Inside a robot's forearm drive, a steel cable tube of 18 mm outside and 17 mm inside diameter is held at each end by one of these bushes. Each bush sits in a reamed 25 mm hole, 3.5 mm long, with a 30 mm recess at least 2 mm deep behind it on the drive's side. The bush at one end turns against the one at the other by up to ±200°, and the tube must be free to turn and to float lengthwise by 0.5 mm each way. Five cables run out through the bush and bend away, so they must not meet a sharp edge. The drive gets warm over long runs. Two per arm make 400 a year.

The bush is a dry bearing and a cable mouth in one, so I turn it from acetal rod, which slides well on steel without grease.

It is bored 18.3 mm for 4 mm of its length. The press fit closes that a little and leaves about 0.2 mm of play on the tube. Behind the bore is a shoulder with a 16.8 mm opening. This stops the tube, and because it is smaller than the tube's own bore, the cut edge lies behind it. From there the mouth flares to 20.8 mm, and the cables bend over plastic.

The body is 25.08 mm, a light press in the hole. Acetal loses such a fit after long warm running, so I don't rely on it. A 28 mm collar, 1.5 mm thick, lies in the recess and stops the bush from moving outward, and the tube stops it from moving inward.

CAD program (CadQuery, mm):

```python
"""J4 tube bush."""

import cadquery as cq

EDGE = 0.4
GEAR_BORE = 19  # J4
TUBE_D = GEAR_BORE - 1
TUBE_WALL = 0.5
BUSH_D = 25
BUSH_PRESS = 0.08
BUSH_LONG = 5
BUSH_MOUTH = 2
BUSH_PLAY = 0.3  # on the tube, before the press fit closes the bush's bore
BUSH_COLLAR = 28
BUSH_LAND = 3.5


def tube_bush():
    """Its flared mouth covers the tube's edge. Its collar stops it outward, and the tube inward."""
    collar = BUSH_COLLAR / 2
    body = (BUSH_D + BUSH_PRESS) / 2
    seat = (TUBE_D + BUSH_PLAY) / 2
    way = (TUBE_D - 2 * TUBE_WALL - 0.2) / 2
    stop_edge = (seat - way) / 3  # the tube's stop is too narrow for a full EDGE

    return (
        cq.Workplane("XZ")
        .polyline([
            # up the outside
            (collar - EDGE, -BUSH_LONG),
            (collar, -BUSH_LONG + EDGE),
            (collar, -BUSH_LAND - EDGE),
            (collar - EDGE, -BUSH_LAND),
            (body, -BUSH_LAND),
            (body, BUSH_MOUTH - EDGE),
            (body - EDGE, BUSH_MOUTH),
            # down the inside
            (way + BUSH_MOUTH, BUSH_MOUTH),
            (way, 0),
            (way, -1 + stop_edge),
            (way + stop_edge, -1),
            (seat, -1),
            (seat, -BUSH_LONG + EDGE),
            (seat + EDGE, -BUSH_LONG),
        ])
        .close()
        .revolve(360, (0, 0), (0, 1))
    )


result = tube_bush()
```
